A 320 x 200 mm earthed RF box needs a front wall, 400 a year, that carries its circuit boards and also its sockets, which must stay put when the outer right wall comes off. From the lower left front corner, as x/z, M3 board and clip posts stand at 30/27, 80/27, 100/27, 30/126, 80/126, 100/126, 125/27, 191/27, 306/27, 306/74, 125/111, 172/111, 252/111, 306/111, 120/126, 281/126; M4 clips at 247.5/143.5, 172/175; trimmers at 286/112.5, 296/112.5. On the right side, as y/z: M12 fuse holders 16.5/145.5, 36.5/145.5; 11 x 7 mm inlet 26.5/167.5, with latch cheeks 1.5 mm proud of its top; upright D-subs, 25-way 48.5/87.5, 9-way 48.5/35.5, board-mounted 25-way 18/50.5; a switch plunger 66/56. M3 seams: top x 40 to 280 by 80, z 192.5; base, same x, y 7.5; left x 7.5, z 26, 101, 176; right y 62.5, same z, and 7.5/101.

One sheet does both jobs: a front face for the boards and a 70 mm flange round the right corner for the sockets. With the outer wall off, every socket is still held and wired.

It is bare 1.9 mm aluminium 5052-H32, laser cut and bent.

- The sixteen posts are clinched into 5.4 mm holes, so the boards need no loose nuts.
- Trimmers are reached through 4 mm holes, wide enough for a small screwdriver and small enough to keep RF in.
- The two panel D-subs get windows 0.7 mm larger than their rear shells and 3.1 mm holes for their posts. The board-mounted one passes a plain window.
- The flange's edge is notched for the switch plunger.
- A 15 mm flange along the bottom takes the base screws. The top edge has none, since the lid's own flange lies behind it.

The part in FreeCAD (millimetres):

```python
"""Front panel, drawn lying flat: y is the height in the case, z points out of the front, and z = 0 is the inner face, T behind the case's front."""

import FreeCAD as App
import Part
from FreeCAD import Vector
from math import sqrt

L, H = 320, 200
T = 1.9  # all aluminium sheet, and its inside bend radius
FLANGE = 15
SOCKET_FLANGE = 70
EDGE = 7.5  # screw lines from the case's edges
RELIEF = 2
CORNER = 2
LONG_FLANGE = (15.5, 312)
FRONT_RETURN = (11, 184.5)
FRONT_X, SHORT_COLUMN_Z = range(40, 281, 80), range(26, 177, 75)
CLEAR = {3: 3.4, 4: 4.5}
CLINCH = {3: 4.2}  # self-clinching nuts: shank
POST_D = 5.4
LOW_Z, MID_Z, HIGH_Z = 27, 111, 126
DRIVER_POSTS = [(x, z) for x in (30, 80, 100) for z in (LOW_Z, HIGH_Z)]
CONTROL_POSTS = [(125, LOW_Z), (191, LOW_Z), *[(x, MID_Z) for x in (125, 172, 252, 306)]]
REMOTE_POSTS, CLIP_POSTS = [(306, LOW_Z), (306, 74)], [(120, HIGH_Z), (281, HIGH_Z)]
CLIP_SCREWS = [(247.5, 143.5), (172, 175)]
TRIMMERS, TRIMMER_HOLE = [(286, 112.5), (296, 112.5)], 4
INLET = (26.5, 167.5)
INLET_BODY = (11, 7)
INLET_CHEEK = 1.5
FUSES = [(16.5, 145.5), (36.5, 145.5)]
FUSE_THREAD = 12
INTERFACE = (48.5, 87.5)
SIGNAL = (48.5, 35.5)
REMOTE = (18, 50.5)
DSUB = {25: (47.04, 38.4, 41.3), 9: (24.99, 16.4, 19.3)}  # IEC 60807-3: post spacing, lengths of front and rear shell
DSUB_BACK_W = 10.7
DSUB_PLAY = 0.7
DSUB_HOLE = 3.1
END_SWITCH_Z = 50
PLUNGER_X = -6


def posts(socket, ways):
    return [(socket[0], socket[1] + side * DSUB[ways][0] / 2) for side in (-1, 1)]


# The panel's place in the case
HOME = App.Placement(Vector(0, T, 0), App.Rotation(Vector(1, 0, 0), 90))
FRONT_POSTS = DRIVER_POSTS + CONTROL_POSTS + REMOTE_POSTS + CLIP_POSTS
PANEL_POSTS = posts(INTERFACE, 25) + posts(SIGNAL, 9)


def fold(panel, start, end, depth):
    """A flange with its reliefs. The sheet lies left of start to end; the flange folds down."""
    along, foot = end - start, 2 * T + 1
    inward = Vector(0, 0, 1).cross(along).normalize()
    relief = Vector(along).normalize() * RELIEF

    def at(u, v):
        return start + inward * u + Vector(0, 0, T - v)

    def bend(radius):
        middle = 2 * T - radius / sqrt(2)
        return Part.Arc(at(2 * T - radius, 2 * T), at(middle, middle), at(2 * T, 2 * T - radius)).toShape()

    gap = Part.Face(Part.makePolygon([at(0, 0), at(foot, 0), at(foot, T), at(0, T), at(0, 0)]))
    gap = gap.extrude(along + relief * 2)
    gap.translate(relief * -1)

    root = Part.makePolygon([at(2 * T, 0), at(foot, 0), at(foot, T), at(2 * T, T)])
    leg = Part.makePolygon([at(T, 2 * T), at(T, depth), at(0, depth), at(0, 2 * T)])
    section = Part.Wire(root.Edges + [bend(T)] + leg.Edges + [bend(2 * T)])
    flange = Part.Face(section).extrude(along)
    return panel.cut(gap).fuse(flange).removeSplitter()


# Cutters, in the case's frame
def front_holes(points, d):
    return [Part.makeCylinder(d / 2, 3 * T, Vector(x, -T, z), Vector(0, 1, 0)) for x, z in points]


def end_holes(points, d):
    return [Part.makeCylinder(d / 2, 3 * T, Vector(L - 3 * T, y, z), Vector(1, 0, 0)) for y, z in points]


def base_holes(points, d):
    return [Part.makeCylinder(d / 2, 3 * T, Vector(x, y, 0), Vector(0, 0, 1)) for x, y in points]


def end_slab(y, z, w, h):
    return Part.makeBox(3 * T, w, h, Vector(L - 3 * T, y - w / 2, z - h / 2))


def window(y, z, w, h):
    block = end_slab(y, z, w, h)
    return block.makeFillet(1, [e for e in block.Edges if e.BoundBox.XLength > T])


panel = Part.makeBox(L - T, H - T, T, Vector(0, T, 0))
corners = [e for e in panel.Edges if e.CenterOfMass.y > H - 0.01 and abs(e.Length - T) < 0.01]
panel = panel.makeFillet(CORNER, corners)
panel = fold(panel, Vector(LONG_FLANGE[0], T, 0), Vector(L - T, T, 0), FLANGE)
panel = fold(panel, Vector(L - T, FRONT_RETURN[0], 0), Vector(L - T, FRONT_RETURN[1], 0), SOCKET_FLANGE)

# Screws to the lid and left wall, nuts for the outer right wall and base
cuts = front_holes([(x, H - EDGE) for x in FRONT_X] + [(EDGE, z) for z in SHORT_COLUMN_Z], CLEAR[3])
cuts += end_holes([(SOCKET_FLANGE - EDGE, z) for z in SHORT_COLUMN_Z] + [(EDGE, SHORT_COLUMN_Z[1])], CLINCH[3])
cuts += base_holes([(x, EDGE) for x in FRONT_X], CLINCH[3])

cuts += front_holes(FRONT_POSTS, POST_D)
cuts += front_holes(CLIP_SCREWS, CLEAR[4])
cuts += front_holes(TRIMMERS, TRIMMER_HOLE)
cuts += end_holes(FUSES, FUSE_THREAD + 0.2)
cuts += end_holes(PANEL_POSTS, DSUB_HOLE)
cuts.append(window(INLET[0], INLET[1] + INLET_CHEEK / 2, INLET_BODY[0] + 0.8, INLET_BODY[1] + INLET_CHEEK + 0.6))
cuts.append(window(*REMOTE, 10.5, DSUB[25][0] + 7))
for socket, ways in (INTERFACE, 25), (SIGNAL, 9):
    cuts.append(window(*socket, DSUB_BACK_W + DSUB_PLAY, DSUB[ways][2] + DSUB_PLAY))
cuts.append(end_slab(SOCKET_FLANGE, END_SWITCH_Z - PLUNGER_X, 16, 10))  # the end interlock's plunger passes here

to_panel = HOME.inverse().toMatrix()
result = panel.cut([c.transformed(to_panel) for c in cuts]).removeSplitter()
Part.show(result)
```
